480 a year of a small lever, please. In each fork of a pallet truck a push rod turns a rocker that presses the load wheels down. Two of these levers, 16 apart, take the rod's eye between them and pass its force to the rocker's hub.

From the hub's axis, with forks down: the rod's pin, 16 in diameter, lies 13 towards the truck's head and 40 up. The hub is a steel bar of 32. The fork's top face is 55 above the axis and nothing may stand out of it; the floor is 31 below, and the truck crosses 5 mm steps like this. The fork's top is 6 thick and open above the rocker, 88 wide, from 29 on the head's side of the axis to 27 beyond it. The rocker swings 69 degrees.

The rod pushes with 11 kN, nearly level, shared by the pair. Grit and mop water get in from below.

Half of the rod's 11 kN, 5.5 kN, acts 42 mm from the hub's centre. The lever works flat in its own plane, so it is a laser-cut plate of 10 mm S355, welded round the hub. Only the pair's outer faces are welded: with forks up, the rod's eye passes 1 above the hub between them, and a fillet there would jam it.

Room sets both ends. The eye has a radius of 12, which puts its top 52 above the axis with forks down and 54, 1 under the fork's face, as it swings past upright. A radius of 13 would come just level with the face and leave nothing for tolerance: the 0.15 of play round the hub alone could put the eye above it. At 12, 4 mm of steel is left round the 16 mm bore, and the pin presses on it with 5,500/(16 x 10) = 34 MPa. The rod's eye has a radius of 13 on the same pin, so its designer is asked for 12 as well. The hub end has a radius of 23, so it stays 8 off the floor and clears a 5 mm step.

Straight tangents join the two ends. Where the lever leaves the hub it is 39 wide, and 5.5 kN x 26 mm bends it with about 56 MPa.

The hub's hole is 32.3, so the plate slides on for welding. The pin's bore is reamed in line with its twin afterwards, because heat would pull two finished holes out of line. The laser cuts this bore at 15, because one cut at its finished 16 would leave the reamer nothing.

The model, in OpenSCAD:

```openscad
// Rocker lug.

$fn = 96;

LUG_T = 10;
ROCKER_THROW = 42;
ROCKER_ANGLE = 108;
EYE_R = 12;  // passes 1 under the fork's face
JOINT_D = 16;
REAMING = 1;  // left in the pin's bore, which is reamed in line with its twin after welding
ROCKER_HUB_D = 32;

end = ROCKER_THROW * [cos(ROCKER_ANGLE), sin(ROCKER_ANGLE)];

// Two round ends and the tangents between them.
module lever(a, radius_a, b, radius_b) {
    hull() {
        translate(a) circle(radius_a);
        translate(b) circle(radius_b);
    }
}

rotate([90, 0, 0])
    linear_extrude(LUG_T, center = true)
        difference() {
            lever([0, 0], 23, end, EYE_R);
            circle(d = ROCKER_HUB_D + 0.3);
            translate(end) circle(d = JOINT_D - REAMING);
        }
```
